Please design the main body of a 1U server bezel, 100,000 a year. It spans two end caps, shields the drives and passes 25 l/s of air.

Datum: x from mid-length, y from the centre line, z forward from the seating plane.

- Caps meet it at x = ±187.5. Their face pads start at x = ±168, with a pocket behind the edge 3 deep and 16.5 high, up to z = 14.
- Caps and backing plates follow a flat face at z = 13.7 and 25° shoulders from y = ±9. The plates, welded on from behind, tie the face to the shoulders from x = ±117 outward.
- M2.5 countersunk screws enter cap lugs at x = ±178.8, z = 3.6; lug faces at y = ±19.45.
- Bright strips 2.7 to 4 wide lie sunk in the shoulders beside the face, from x = ±117 outward.
- A ring badge, 59 x 16 with a 49.5 x 7 opening, has 1.1 mm posts at 54.5 x 7 pitch.

Loads: 30 N from a fingertip anywhere; 50 N per screw. Only the caps may touch the seating plane. Height limit 43.65.

A long, shallow beam full of holes needs a stiff, strong sheet, so this is 1.2 mm S355 steel from a progressive die, powder coated.

The side walls act as the beam's flanges and stop 0.5 mm short of the seating plane. Inside bend radii are 1.8 mm, 1.5 times the sheet.

Air passes 16 face windows, four long slots and 15 windows along each corner. The corner windows run through the bend into the side wall. The strips lie in the outer ends of the slots.

Between slot and window the face keeps rails 4.8 mm wide. Over the 86 mm from slot end to strip, 30 N on one rail, at the worst place a third of the way along, gives 30 x 86 x 4 / 27 / 1.15 = 332 MPa if the other rail takes no share, against a yield of 355. The slot ends have 0.6 mm radii and need testing.

Tabs 2.5 mm long tuck the face's ends under the cap pads. The countersinks end about 0.3 mm from the bend, so the screw holes are drilled after bending.

The part in FreeCAD (millimetres):

```python
"""Frame. One quarter is drawn and mirrored twice."""

import FreeCAD as App
import Part
from FreeCAD import Vector
from math import cos, radians, tan

EAR_GAP, END_PLAY = 436, 0.8
SHEET, BEND_R = 1.2, 1.8
SEAM_GAP, WALL_Y = 0.3, 20.8
FACE_Z, EAVE_Z, RIM_Z, SLOPE = 13.7, 8.2, 0.5, 25
SLOT_X, SLOT_R = 31, 0.6  # the four long slots start beside the badge
LATTICE_Y, LATTICE_FLARE = 7.5, 1.9
SHOULDER_Y, SHOULDER_FLARE = 9.7, 2.8
WEB, WINDOW_R = 4.8, 1
FACE_WINDOW_X, FACE_WINDOWS = 36, (25, 5, 20.5, 5, 15.5, 5, 10.5, 5)
CORNER_WINDOWS, SILL_Z = (9, 10.5, 11.5, 12.5, 14.5, 16.5, 18.5, 20), 4.7
TAB_L, TAB_W = 2.5, 14  # the lattice's ends tuck under the caps
EYE_L = 49.5
FRAME_EYE_W = 8.5
POST_HOLE = 1.4
POST_PITCH = (54.5, 7)
CAP_L = 29.5
CAP_W = 42
TONGUE_L = 19.5
BUMPER_R = 1.2
HEAD_D = 4.7
SIDE_SCREW_X, SIDE_SCREW_Z = -8.7, 3.6
SIDE_HOLE = 3.3
SEAM_X = (EAR_GAP - END_PLAY - BUMPER_R) / 2 - CAP_L
RIDGE_Y = WALL_Y - (FACE_Z - EAVE_Z) / tan(radians(SLOPE))
SHOULDER = App.Placement(Vector(0, RIDGE_Y, FACE_Z), App.Rotation(Vector(1, 0, 0), -SLOPE))
FACE = App.Placement(Vector(0, 0, FACE_Z), App.Rotation())
WALL = App.Placement(Vector(0, WALL_Y, 0), App.Rotation(Vector(1, 0, 0), 90))
PROFILE = App.Placement(Vector(0, 0, 0), App.Rotation(Vector(1, 1, 1), 120))  # x runs along Y, y along Z
FRAME_END = SEAM_X - SEAM_GAP
LATTICE_END = SEAM_X - TONGUE_L - SEAM_GAP


def lean(height, angle):
    return height * tan(radians(angle))


def lattice_y(x):
    """Half the width of the lattice; the caps' pads carry this line on."""
    return LATTICE_Y + lean(x - SLOT_X, LATTICE_FLARE)


def shoulder_y(x):
    """The shoulder's edge along the long slot."""
    return SHOULDER_Y + lean(x - SLOT_X, SHOULDER_FLARE)


def down_slope(y):
    """How far down the sloping plane y lies."""
    return (y - RIDGE_Y) / cos(radians(SLOPE))


def spans(start, lengths):
    """Where each window of a row begins and ends, with one web between them."""
    for length in lengths:
        yield start, start + length
        start += length + WEB


def face_windows():
    return [[(a, WEB - lattice_y(a)), (b, WEB - lattice_y(b)), (b, lattice_y(b) - WEB), (a, lattice_y(a) - WEB)]
            for a, b in spans(FACE_WINDOW_X, FACE_WINDOWS)]


def corner_windows():
    """The upper edge of each corner window, on the shoulder."""
    return [[(x, down_slope(shoulder_y(max(x, SLOT_X))) + WEB) for x in span]
            for span in spans(-CORNER_WINDOWS[0] / 2, CORNER_WINDOWS)]


def prism(plane, points, depth, radius, corners=slice(None)):
    """The polygon extruded from its plane, with the selected corners rounded, or all of them."""
    points = [Vector(x, y, 0) for x, y in points]
    solid = Part.Face(Part.makePolygon([*points, points[0]])).extrude(Vector(0, 0, depth))
    middles = [point + Vector(0, 0, depth / 2) for point in points[corners]]
    edges = [edge for edge in solid.Edges
             if any(edge.CenterOfMass.distanceToPoint(middle) < 1e-5 for middle in middles)]
    solid = solid.makeFillet(radius, edges)
    solid.Placement = plane
    return solid


def section(inset):
    """Half the frame's cross-section, this far inside its outer skin, along the whole quarter."""
    ridge = (RIDGE_Y - lean(inset, SLOPE / 2), FACE_Z - inset)
    eave = (WALL_Y - inset, EAVE_Z - lean(inset, (90 - SLOPE) / 2))
    return prism(PROFILE, [(0, RIM_Z), (eave[0], RIM_Z), eave, ridge, (0, ridge[1])],
                 FRAME_END, BEND_R + SHEET - inset, slice(2, 4))


frame = section(0).cut(section(SHEET))

# long slot, and the corner windows down to the bend
long_slot = [(SLOT_X, -CAP_W), (SEAM_X + 1, -CAP_W),
             *((x, down_slope(shoulder_y(x))) for x in (SEAM_X + 1, SLOT_X))]
frame = frame.cut(prism(SHOULDER, long_slot, -2 * SHEET, SLOT_R))
for left, right in corner_windows():
    window = [left, right, (right[0], CAP_W), (left[0], CAP_W)]
    frame = frame.cut(prism(SHOULDER, window, -2 * SHEET, WINDOW_R))

# the corner windows run on into the side wall
for left, right in corner_windows():
    window = [(left[0], SILL_Z), (right[0], SILL_Z), (right[0], EAVE_Z - SHEET), (left[0], EAVE_Z - SHEET)]
    frame = frame.cut(prism(WALL, window, 2 * SHEET, WINDOW_R, slice(0, 2)))
frame = frame.cut(Part.makeBox(SEAM_X - SLOT_X, RIDGE_Y, FACE_Z, Vector(SLOT_X, 0, 0)))

lattice = prism(
    FACE,
    [(0, 0), (LATTICE_END + TAB_L, 0), (LATTICE_END + TAB_L, TAB_W / 2), (LATTICE_END, TAB_W / 2),
     (LATTICE_END, lattice_y(LATTICE_END)), (SLOT_X, LATTICE_Y), (0, LATTICE_Y)],
    -SHEET, SLOT_R, slice(2, 5))
for window in face_windows():
    lattice = lattice.cut(prism(FACE, window, -SHEET, WINDOW_R))
frame = frame.fuse(lattice).removeSplitter()

slot_corner = Vector(SLOT_X, LATTICE_Y, FACE_Z - SHEET / 2)
corner_edge = min(frame.Edges, key=lambda edge: edge.CenterOfMass.distanceToPoint(slot_corner))
frame = frame.makeFillet(SLOT_R, [corner_edge])

# behind the badge
x, y = EYE_L / 2, FRAME_EYE_W / 2
frame = frame.cut(prism(FACE, [(-x, -y), (x, -y), (x, y), (-x, y)], -SHEET, SLOT_R))
post = Vector(POST_PITCH[0] / 2, POST_PITCH[1] / 2, FACE_Z - SHEET)
frame = frame.cut(Part.makeCylinder(POST_HOLE / 2, SHEET, post))

screw = Vector(SEAM_X + SIDE_SCREW_X, WALL_Y, SIDE_SCREW_Z)
inward = Vector(0, -1, 0)
frame = frame.cut(Part.makeCylinder(SIDE_HOLE / 2, 2 * SHEET, screw, inward))
frame = frame.cut(Part.makeCone(HEAD_D / 2, 0, HEAD_D / 2, screw, inward))

frame = frame.fuse(frame.mirror(Vector(0, 0, 0), Vector(0, 1, 0))).removeSplitter()
result = frame.fuse(frame.mirror(Vector(0, 0, 0), Vector(1, 0, 0))).removeSplitter()
Part.show(result)
```
